This is the first bone of a robot's finger or thumb, ten in each robot and 20 a year. A small servo at the knuckle curls it by 90° with 0.2 N m, 0.4 at peak.

Positions across the finger count from its middle plane. The servo's gearbox is 12 mm wide, reaches 6 mm past the shaft toward the fingertip and ends at 4 mm. From there its shaft, 3 mm thick with a flat 1 mm from the axis, reaches out to 7.6 mm. The next bone turns on a parallel 2 mm pin 38 mm away. It fills the space from -6 to 0.7 mm, and the pin is pressed into it. The pin's round head is 3.7 mm across and 1.3 mm high and lies on this bone's outer side. Neighbouring fingers are 20 mm apart, so nothing should stand out sideways.

The bone has to pass beside both the gearbox and the next bone, so it is a flat bar on one side of the finger, from 1 to 7.6 mm. That leaves 0.3 mm to the next bone.

At the knuckle the inner side is cut back to 4.4 mm. The cut reaches 10 mm from the axis, and the gearbox's corners on that side only 8.5, so it clears them through the whole curl.

The servo's hole follows the flat shaft with 0.1 mm of room for epoxy. The bond is needed: on 3.2 mm of length, 0.2 N m would press the loaded half of the flat with about 75 N/mm² on average, more than nylon bears for long.

At the far end the hole is 2.3 mm, so the bone turns on the pin, and a 4.4 mm recess sinks its head. The eyes are 10 mm across and the bar narrows to 6 mm between them. Printed PA12 gives all this without tooling.

The part in CadQuery (millimetres):

```python
"""Finger root."""

import math
import cadquery as cq

BONE, BONE_R, FINGER_SIDES, LAP = 38, 5, (-6, 7.6), (0.7, 1)
FINGER_PIN = 2
GEARBOX_SIDES = (-6, 4)
MICRO_SHAFT = 3
MICRO_FLAT = 1


def knucklebone(length, radius, start, end, waist=3):
    """A bar with a round eye at each end, from start to end along Y."""
    upper = math.asin((radius - waist) / (0.4 * length))
    lower = math.asin((radius - waist) / (0.6 * length))
    top = (radius * math.cos(upper), -radius * math.sin(upper))
    bottom = (radius * math.cos(lower), -length + radius * math.sin(lower))

    # the flanks, tangent to the eyes, meet at the waist
    x = (
        radius * (math.sin(upper) + math.sin(lower)) - length * math.sin(upper) * math.sin(lower)
    ) / math.sin(upper + lower)
    z = (x * math.cos(upper) - radius) / math.sin(upper)

    return (
        cq.Workplane("XZ", origin=(0, start, 0))
        .moveTo(*top)
        .threePointArc((0, radius), (-top[0], top[1]))
        .lineTo(-x, z)
        .lineTo(-bottom[0], bottom[1])
        .threePointArc((0, -length - radius), bottom)
        .lineTo(x, z)
        .close()
        .extrude(start - end)
    )


def pin_hole(at, d, start, end):
    return cq.Workplane("XZ", origin=(0, start, 0)).center(*at).circle(d / 2).extrude(start - end)


def d_shaft(more, start, end):
    flat = (
        cq.Workplane("XZ", origin=(0, start - 1, 0))
        .center(MICRO_FLAT + more / 2 + 2, 0)
        .rect(4, 4)
        .extrude(start - end - 2)
    )
    return pin_hole((0, 0), MICRO_SHAFT + more, start, end).cut(flat)


root = (
    knucklebone(BONE, BONE_R, LAP[1], FINGER_SIDES[1])
    .cut(cq.Workplane("XZ").rect(20, 20).extrude(-(GEARBOX_SIDES[1] + 0.4)))
    .cut(d_shaft(0.1, 0, 10))
    .cut(pin_hole((0, -BONE), FINGER_PIN + 0.3, 0, 10))
    .cut(pin_hole((0, -BONE), 4.4, 4.4, 10))
)

result = root
```
